A disinfectant tank stands on the deck of a mobile robot. Its casing is 1.5 mm stainless sheet, and this part joins the casing's lower edge to the deck.

From the robot's centre, in mm:
- Casing, outside: x = −77 to 126, y = ±216. It is welded to this part. Its right side, y = −216, has a window that is open down to this part from x = −46 to 89.
- Deck screws, M4: (−86, ±212), (135, ±212) and (135, 0).
- A rubber gasket lies between this part and the deck and must be pressed all round.
- A drain valve stands on the deck inside the casing, within 45 mm of (−25, −150). The casing is lowered over it.
- Free deck: x = −98 to 146, y = ±238.
- Someone may push the tank forward with 225 N, 387 mm up.
- Splashes of disinfectant; ten robots a year.

Since the casing goes down over the valve, the foot has to be an open frame. I laser-cut it in one piece from 2 mm stainless 304, which welds to the casing and stands the splashes. One piece also lies flat on its gasket, where four bent flanges would leave gaps at the corners.

The frame reaches 17 mm outside the casing. That gives the screws, 9 mm out, 8 mm to the edge, and it stays 4 mm clear of the rear limit and 3 mm of the front one. Inside, it reaches 6 mm in from the casing's outer face, which leaves a ledge for the weld.

A 225 N push tips the tank with 87 N m and pulls about 190 N at each rear screw. With 9 mm of lever and some 30 mm of plate sharing it, that is about 85 MPa. The 5 mm holes take up weld distortion.

Under the window 135 mm of the frame has no wall to stiffen it. A strip 23 mm wide and 2 mm thick presses rubber only some 45 mm in from each end, so without screws there about 45 mm in the middle would lie loose. Two more 5 mm holes, at (−1, −225) and (44, −225), leave three spans of 45 mm, each held at both ends, and so the gasket is pressed all round. I ask the deck's designer for two more M4 screw holes at these places, made like the other five, and the gasket's designer for two more 5 mm holes.

CAD program (build123d, mm):

```python
"""Tank foot."""

from build123d import *

TANK_X = (-77, 126)
TANK_HALF = 216
TANK_FOOT, TANK_FOOT_T = 17, 2
UP = (0, 0, 1)
BOTH = (-1, 1)


def drill(holes):
    """Cuts the holes from the part that is being built."""
    tools = []
    for hole in holes:
        mouth, r = Plane(hole.at, z_dir=hole.along), hole.d / 2
        if 0 < hole.thread < hole.depth:
            core = r - hole.pitch / 2
            outline = [(r, -0.5), (r, hole.thread), (core, hole.thread), (core, hole.depth), (0, hole.depth + 0.6 * core)]
        elif hole.sink:
            outline = [(hole.sink / 2, -0.5), (hole.sink / 2, 0), (r, hole.sink / 2 - r), (r, hole.depth), (0, hole.depth)]
        else:
            outline = [(r, -0.5), (r, hole.depth), (0, hole.depth + 0.6 * r * hole.blind)]
        section = Face(Wire.make_polygon([(x, 0, z) for x, z in [(0, -0.5), *outline]]))
        tools.append(mouth.location * Solid.revolve(section, 360, Axis.Z))
    add(tools, mode=Mode.SUBTRACT)


TANK_SCREWS = [(x, s * (TANK_HALF - 4)) for x in (TANK_X[0] - 9, TANK_X[1] + 9) for s in BOTH] + [(TANK_X[1] + 9, 0)] + [(x, -TANK_HALF - 9) for x in (-1, 44)]  # the last two press the gasket under the window
TANK_MID = sum(TANK_X) / 2


def tank_foot_outline():
    length = TANK_X[1] - TANK_X[0]
    with BuildSketch() as outline:
        with Locations((TANK_MID, 0)):
            RectangleRounded(length + 2 * TANK_FOOT, 2 * (TANK_HALF + TANK_FOOT), 8)
            RectangleRounded(length - 12, 2 * TANK_HALF - 12, 4, mode=Mode.SUBTRACT)
        with Locations(*TANK_SCREWS):
            Circle(2.5, mode=Mode.SUBTRACT)
    return outline.sketch


outline = tank_foot_outline()
thickness = TANK_FOOT_T
holes = ()

with BuildPart() as piece:
    extrude(outline, amount=thickness, dir=UP)
    if holes:
        drill(holes)

result = piece.part
```
